- Two motor leads cross a robot's rolling forearm joint through a ring-shaped gap. One of these at each end of the gap holds the leads and keeps dirt out and grease in.
- Datum: the roll axis.
- Inside: a smooth plastic tube, 33 mm across. At one end it turns ±180° within this part; at the other both turn together.
- Outside: a 52 mm bore, 10 mm deep at the end where the tube turns within this part and 12 mm at the other.
- Leads: each 6.2 mm across, at radius 20.75 mm, 14° either side of straight down. They already carry plugs, so they cannot be threaded through.
- On the joint's side the leads swing sideways as it rolls, up to 400°/s.
- 600 a year, the same part for both ends.

The leads have plugs on, so each hole needs a way in from the side. Rubber can be opened by hand and closes again when pressed into its bore. NBR stands the grease, and 600 a year justify a simple two-part compression mould.

The ring is 10 mm thick and 52.4 mm across, 0.4 mm over its seat. Pressing it in shuts the two 0.6 mm slits and grips the leads in their 6.2 mm holes. The centre is moulded at 33.2 mm, so that after pressing it just wipes the tube and does not clamp it where the tube turns.

On the joint's side each hole flares sideways to 9 mm over a depth of 4 mm. A lead that swings then bends over a slope, where a square edge would chafe it. The flare does not open radially, since only about 1 mm of rubber lies between hole and tube.

CAD program (CadQuery, mm):

```python
"""Lead bush. The roll axis is Z, and straight down is -Y."""

import math
import cadquery as cq


def polar(radius, angle):
    return radius * math.cos(math.radians(angle)), radius * math.sin(math.radians(angle))


J4_BORE = 50
GUIDE_D = 33
LEAD_BUSH_D = 52
LEAD_BUSH_T = 10
LEAD_BUSH_HOLE = 6.2
LEAD_BUSH_SLIT = 0.6
LEAD_FLARE_W, LEAD_FLARE_L = 8.8, 4  # on the joint's side, z = 0, each hole flares sideways, as its lead swings
ROLL_LEAD_ANGLES = {"J5": -76, "J6": -104}
ROLL_LEADS = {axis: polar((J4_BORE + GUIDE_D) / 4, angle) for axis, angle in ROLL_LEAD_ANGLES.items()}

bush = (
    cq.Workplane("XY")
    .circle(LEAD_BUSH_D / 2 + 0.2)
    .circle(GUIDE_D / 2 + 0.1)
    .extrude(LEAD_BUSH_T)
)

for axis, at in ROLL_LEADS.items():
    # x points outward from the roll axis
    plane = cq.Plane(origin=(*at, 0), xDir=(*polar(1, ROLL_LEAD_ANGLES[axis]), 0), normal=(0, 0, 1))
    hole = cq.Workplane(plane).circle(LEAD_BUSH_HOLE / 2).extrude(LEAD_BUSH_T)
    slit = cq.Workplane(plane).box(LEAD_BUSH_D / 4, LEAD_BUSH_SLIT, LEAD_BUSH_T, centered=(False, True, False))
    flare_d = LEAD_BUSH_HOLE + 0.2
    flare = (
        cq.Workplane(plane)
        .slot2D(LEAD_FLARE_W - LEAD_BUSH_HOLE + flare_d, flare_d, 90)
        .workplane(offset=LEAD_FLARE_L)
        .slot2D(0.1 + flare_d, flare_d, 90)
        .loft(ruled=True)
    )
    bush = bush.cut(hole).cut(slit).cut(flare)

result = bush
```
